A lock nut clamps the rear bearings of a spindle through one ring, which must also keep dirt from them. That ring is your job; 40 a year.

Take z = 0 at the nut's face, which presses between the M50 thread and 64 mm diameter. The bearing's inner ring begins at z = 12 and spans 50 to 59.8 mm. Its outer ring begins at the same plane, stands still, and must not be touched. The spindle's journal is 50.003 mm from z = 5 onward; below that lie a thread relief and the thread. A fixed cap surrounds the ring with a 74 mm bore that ends at z = 9.

The spindle runs at 4,000 rpm, with belt dust and oil mist around it. The seal must work without contact.

Two jobs set two diameters. The rim is 73.4 mm, which leaves 0.3 mm all round in the cap's bore. It stops at z = 10, 2 mm short of the bearing, and only a 59 mm boss goes on to the inner ring. So the clamp force reaches the inner ring alone.

Two grooves, each 2 mm wide and 2 mm deep, hold grease in the rim and help to stop dust in the gap.

The ring is turned from C45 tube. Its two clamping faces are ground and lapped, and the bearing side lies within 0.002 mm of its place, because the nut would otherwise bend the spindle through a wedge. The 50.04 mm bore slides over the thread and is guided by the last 7 mm of the journal.

The part in CadQuery (millimetres):

```python
"""Rear slinger. z = 0 under the lock nut."""

import cadquery as cq

EDGE = 0.5  # broken edge
SLIP = 0.04  # play of the sliding fit, added to the bore
MAZE = 0.6  # labyrinth gap, on the diameter
REAR_BORE = 50  # 7010
RING_RELIEF = 2
REAR_CAP_BORE = 74
REAR_SLINGER_L, REAR_ABUT_D, SLINGER_GROOVE = 12, 59, 2

rim, rim_l = REAR_CAP_BORE - MAZE, REAR_SLINGER_L - RING_RELIEF
bore = REAR_BORE + SLIP

slinger = (
    cq.Workplane("XZ")
    .polyline([
        (bore / 2, 0),
        (rim / 2, 0),
        (rim / 2, rim_l),
        (REAR_ABUT_D / 2, rim_l),
        (REAR_ABUT_D / 2, REAR_SLINGER_L),
        (bore / 2, REAR_SLINGER_L),
    ])
    .close()
    .revolve(360, (0, 0), (0, 1))
    .edges(cq.selectors.RadiusNthSelector(0))
    .chamfer(EDGE)
)

# two grease grooves
grooves = (
    cq.Workplane("XZ")
    .pushPoints([(rim / 2, rim_l / 2 - SLINGER_GROOVE), (rim / 2, rim_l / 2 + SLINGER_GROOVE)])
    .rect(2 * SLINGER_GROOVE, SLINGER_GROOVE)
    .revolve(360, (0, 0), (0, 1))
)

result = slinger.cut(grooves)
```
